- Front end of a servo motor: bolts it to the machine and carries the front bearing. Datum: mounting face z = 0, motor axis, z rearward.
- Machine: 80 mm square flange, pilot 70 h7 and 3 high, entering a sharp-edged bore; four M5 screws on a 90 mm circle, at 45°.
- Bearing 42 x 12, z = 4.5 to 16.5, sliding axially. A wave washer 41.5 x 35 needs 2 mm in front of it.
- Shaft: 19 mm ahead of z = 0, 20 mm behind.
- Housing: joint at z = 10, bore 76, O-ring 74 x 1. Its outline is an 80 mm square with the corners hollowed. M4 threads at radius 42, at 30° and every 90°; 2 mm dowel at radius 40.5, 248°, 3 mm deep.
- Potted winding outside 40 mm diameter begins at z = 17.
- Loads: 544 N radial at the bearing, 147 N axial, 7.05 N m. 105 °C, IP65 at the housing joint.
- 50,000 a year.

The bearing seat, pilot and spigot must share one axis; the rest only has to be stiff and cheap. At 50,000 a year that is an A380 die casting with 0.5 mm left on the turned faces.

The ears are 8 mm thick. The M4 screws come from the front, so their 4 mm heads sit in notches 5.5 mm deep, 1.5 mm below the mounting face, with 4.5 mm of metal under them. The notches open to the flange's edge.

A 48 mm boss leaves 3 mm round the bearing. Between it and the spigot the casting is hollowed to a web of about 3.5 mm, tied by eight ribs, so the 544 N reaches the pilot without a thick lump that would cast porous. The spigot is 75.97 mm, with a groove to 74.4 mm that squeezes the 1 mm O-ring to 0.8. An undercut at the pilot's root lets a sharp-edged bore seat flat.

The part in FreeCAD (millimetres):

```python
"""Front flange."""

from math import cos, radians, sin, tan
import FreeCAD as App
import Part
from FreeCAD import Vector

FRAME = 80
FLAT_W = 49.5  # across the two lobes of a side
LOBE_R = 3.5
HOLLOW_R = 11.5
SCREW_R = 42  # circle of the M4 screws, at 30 degrees; those of the motor's rear cover, at 60, do not reach this part
FRAME_SCREW_A, COVER_SCREW_A = 30, 60
NOTCH_R = 4  # room for an M4 socket head
DOWEL_D, DOWEL_L, DOWEL_R, DOWEL_A = 2, 6, 40.5, 248
HOUSING_Z = 10
STOCK = 0.5  # left on faces that are turned
CAST_DRAFT = 1
CORE_DRAFT = 2
LEAD_IN = 0.5
RIB_T = 2.5
EAR_T, CORNER_R = 8, 5
PILOT_D, PILOT_H = 70, 3
PILOT_RELIEF, PILOT_RELIEF_L = 0.2, 1  # undercut at its root, so that a sharp-edged bore seats
MOUNT_PCD, MOUNT_D = 90, 6
NOTCH_DEPTH = 5.5
RECESS_D = 32  # open: this version has no oil seal
M4_CLEAR = 4.5
FLANGE_WEB_Z, FLANGE_RIB_Z, LOBE_CORE_Z = 0.5, 10, 2.5
FRONT_BOSS_D = 48
BORE_D = 76
SPIGOT_D, SPIGOT_L, SPIGOT_BORE = 75.97, 3.6, 70.4
SEAL_GROOVE_D, SEAL_GROOVE_W, SEAL_GROOVE_AT = 74.4, 1.4, 1
FRONT_BEARING = (20, 42, 12, 27)
FRONT_BEARING_Z = 4.5
FRONT_BEARING_END = FRONT_BEARING_Z + FRONT_BEARING[2]
FRONT_SEAT_D = FRONT_BEARING[1] + 0.01
WAVE_GAP = 2
ORIGIN, Z_AXIS = Vector(0, 0, 0), Vector(0, 0, 1)


def polar(r, angle):
    return r * cos(radians(angle)), r * sin(radians(angle))


def slope(length, angle):
    return length * tan(radians(angle))


SCREW_X, SCREW_Y = polar(SCREW_R, FRAME_SCREW_A)


def around(shape, count, start=0):
    """Copies of a shape, turned about Z."""
    return [shape.rotated(ORIGIN, Z_AXIS, start + i * 360 / count) for i in range(count)]


def rounded_wire(points, z=0):
    """A closed wire through (x, y) points at height z; a third number rounds that corner."""
    corners = [Vector(p[0], p[1], z) for p in points]
    pieces = []
    for i, corner in enumerate(corners):
        radius = points[i][2] if len(points[i]) > 2 else 0
        if not radius:
            pieces.append((corner,))
            continue
        a = (corners[i - 1] - corner).normalize()
        b = (corners[(i + 1) % len(corners)] - corner).normalize()
        half = a.getAngle(b) / 2
        setback = radius / tan(half)
        middle = corner + (a + b).normalize() * (radius / sin(half) - radius)
        pieces.append((corner + a * setback, middle, corner + b * setback))
    edges = []
    for i, piece in enumerate(pieces):
        start = pieces[i - 1][-1]
        if start.distanceToPoint(piece[0]) > 1e-6:
            edges.append(Part.LineSegment(start, piece[0]).toShape())
        if len(piece) == 3:
            edges.append(Part.Arc(*piece).toShape())
    return Part.Wire(edges)


def rectangle(length, width, z, radius=0, x=0):
    a, b = length / 2, width / 2
    return rounded_wire([(x + a, b, radius), (x - a, b, radius), (x - a, -b, radius), (x + a, -b, radius)], z)


def slot(x, y, length, r, z):
    """Along X, from the centre of its first end."""
    a, b = Vector(x, y + r, z), Vector(x, y - r, z)
    c, d = Vector(x + length, y - r, z), Vector(x + length, y + r, z)
    return Part.Wire([Part.Arc(a, Vector(x - r, y, z), b).toShape(), Part.LineSegment(b, c).toShape(),
                      Part.Arc(c, Vector(x + length + r, y, z), d).toShape(), Part.LineSegment(d, a).toShape()])


def turned(points):
    """A solid revolved about Z, from (radius, z) points; a third number rounds that corner."""
    section = Part.Face(rounded_wire(points)).rotated(ORIGIN, Vector(1, 0, 0), 90)
    return section.revolve(ORIGIN, Z_AXIS, 360)


def frame_outline(inset=0, z=0):
    a, b = FRAME / 2 - inset, FLAT_W / 2 - inset
    quarter = [(a, b, LOBE_R - inset), (b, b, HOLLOW_R + inset), (b, a, LOBE_R - inset)]
    points = []
    for _ in range(4):
        points += quarter
        quarter = [(-y, x, r) for x, y, r in quarter]
    return Part.Face(rounded_wire(points, z))


def spigot_profile(root, way):
    """From the joint face at root, out along way (+1 or -1), with the O-ring's groove and a lead-in."""
    r, groove = SPIGOT_D / 2, SEAL_GROOVE_D / 2
    steps = [(r, 0), (r, SEAL_GROOVE_AT), (groove, SEAL_GROOVE_AT), (groove, SEAL_GROOVE_AT + SEAL_GROOVE_W),
             (r, SEAL_GROOVE_AT + SEAL_GROOVE_W), (r, SPIGOT_L - LEAD_IN), (r - LEAD_IN, SPIGOT_L)]
    return [(x, root + way * z) for x, z in steps]


def drill_point(d):
    return slope(d / 2, 20)  # of a 140 degree drill


def blind_hole(d, depth):
    """Down from z = 0."""
    return turned([(0, 0), (d / 2, 0), (d / 2, -depth), (0, -depth - drill_point(d))])


def dowel_hole(depth):
    hole = blind_hole(DOWEL_D - 0.1, depth + 0.6)
    return hole.fuse(Part.makeCylinder(DOWEL_D / 2, depth, Vector(0, 0, -depth))).removeSplitter()


def flange_casting():
    """As it leaves the die, which parts at the back of the ears."""
    face, spigot_end = -STOCK, HOUSING_Z + SPIGOT_L
    pilot, spigot, boss = PILOT_D / 2 + STOCK, BORE_D / 2 + STOCK, FRONT_BOSS_D / 2
    recess, seat, shoulder = RECESS_D / 2 - STOCK, FRONT_SEAT_D / 2 - STOCK, FRONT_BEARING_Z - WAVE_GAP + STOCK

    # frame outline on a plate, with a rounded root, trimmed to the drafted ears
    side = FRAME + 10
    casting = Part.makeBox(side, side, EAR_T + 1, Vector(-side / 2, -side / 2, -1))
    casting = casting.fuse(frame_outline(0.05, EAR_T).extrude(Vector(0, 0, HOUSING_Z + STOCK - EAR_T)))
    root = [e for e in casting.Edges if abs(e.CenterOfMass.z - EAR_T) < 1e-5
            and max(abs(e.CenterOfMass.x), abs(e.CenterOfMass.y)) < FRAME / 2]
    casting = casting.makeFillet(0.8, root)
    draft = slope(EAR_T - face, CAST_DRAFT)
    ear_outline = rectangle(FRAME, FRAME, EAR_T, CORNER_R)
    ears = Part.makeLoft([ear_outline, rectangle(FRAME - 2 * draft, FRAME - 2 * draft, face, CORNER_R - draft)],
                         True, True)
    casting = casting.common(ears.fuse(Part.Face(ear_outline).extrude(Vector(0, 0, EAR_T))))

    body = turned([(0, face - PILOT_H), (pilot - 0.15, face - PILOT_H), (pilot, face), (spigot, HOUSING_Z),
                   (spigot - 0.15, spigot_end + STOCK), (0, spigot_end + STOCK)])
    casting = casting.fuse(body).fuse(Part.makeCylinder(boss + 1, FRONT_BEARING_END)).removeSplitter()

    # ring-shaped pocket, rounded to clear the root of the pilot
    pocket = turned([(boss - 0.1, FRONT_BEARING_END + 1), (boss + 0.6, FLANGE_WEB_Z, 1.5),
                     (SPIGOT_BORE / 2 - 0.5, FLANGE_WEB_Z, 3.5), (SPIGOT_BORE / 2 + 0.1, FRONT_BEARING_END + 1)])
    casting = casting.cut(pocket)

    rib_end = FLANGE_WEB_Z - 0.5
    draft = slope(FLANGE_RIB_Z - rib_end, CORE_DRAFT)
    rib_x, rib_l, rib_w = (boss + SPIGOT_BORE / 2) / 2, SPIGOT_BORE / 2 - boss + 1, RIB_T - 0.5
    rib = Part.makeLoft([rectangle(rib_l, rib_w, FLANGE_RIB_Z, x=rib_x),
                         rectangle(rib_l + 2 * draft, rib_w + 2 * draft, rib_end, x=rib_x)], True, True)
    casting = casting.fuse(around(rib, 8)).removeSplitter()

    casting = casting.cut(turned([(0, face - PILOT_H), (recess, face - PILOT_H), (recess - 0.25, shoulder),
                                  (seat - 0.4, shoulder, 0.8), (seat, FRONT_BEARING_END), (0, FRONT_BEARING_END)]))

    draft = slope(NOTCH_DEPTH + 1, CORE_DRAFT)
    notch = Part.makeLoft([slot(SCREW_X, SCREW_Y, 2 * NOTCH_R, NOTCH_R, NOTCH_DEPTH),
                           slot(SCREW_X, SCREW_Y, 2 * NOTCH_R, NOTCH_R + draft, -1)], True, True)
    casting = casting.cut(around(notch, 4))

    mount = Part.makeCone(MOUNT_D / 2 - 0.3, MOUNT_D / 2 - 0.6, EAR_T - face, Vector(MOUNT_PCD / 2, 0, face))
    casting = casting.cut(around(mount, 4, 45))
    # the free lobes are cored out under the housing
    core = Part.makeCone(2.1, 2.5, HOUSING_Z + STOCK - LOBE_CORE_Z, Vector(SCREW_R - 0.4, 0, LOBE_CORE_Z))
    return casting.cut(around(core, 4, COVER_SCREW_A))


FLANGE_FRONT = [(RECESS_D / 2, FRONT_BEARING_Z), (RECESS_D / 2, LEAD_IN - PILOT_H), (RECESS_D / 2 + LEAD_IN, -PILOT_H),
                (PILOT_D / 2 - LEAD_IN, -PILOT_H), (PILOT_D / 2, LEAD_IN - PILOT_H), (PILOT_D / 2, -PILOT_RELIEF_L),
                (PILOT_D / 2 - PILOT_RELIEF, -0.25), (PILOT_D / 2 - PILOT_RELIEF, 0)]
FLANGE_SEAT = [(FRONT_SEAT_D / 2 + LEAD_IN, FRONT_BEARING_END), (FRONT_SEAT_D / 2, FRONT_BEARING_END - LEAD_IN),
               (FRONT_SEAT_D / 2, FRONT_BEARING_Z - WAVE_GAP), (RECESS_D / 2 - 1, FRONT_BEARING_Z - WAVE_GAP)]

spigot_end = HOUSING_Z + SPIGOT_L
flange = flange_casting()
flange = flange.cut(turned([*FLANGE_FRONT, (FRAME, 0), (FRAME, -10), (0, -10), (0, FRONT_BEARING_Z)]))
flange = flange.cut(turned([(FRAME, HOUSING_Z), *spigot_profile(HOUSING_Z, 1), (SPIGOT_BORE / 2 - 1, spigot_end),
                            (SPIGOT_BORE / 2 - 1, 20), (FRAME, 20)]))
flange = flange.cut(turned([*FLANGE_SEAT, (RECESS_D / 2 - 1, FRONT_BEARING_END)]))
flange = flange.cut(around(Part.makeCylinder(MOUNT_D / 2, HOUSING_Z, Vector(MOUNT_PCD / 2, 0, 0)), 4, 45))
flange = flange.cut(around(Part.makeCylinder(M4_CLEAR / 2, HOUSING_Z, Vector(SCREW_R, 0, 0)), 4, FRAME_SCREW_A))
flange = flange.cut(dowel_hole(DOWEL_L / 2).translated(Vector(*polar(DOWEL_R, DOWEL_A), HOUSING_Z)))

result = flange.removeSplitter()
Part.show(result)
```
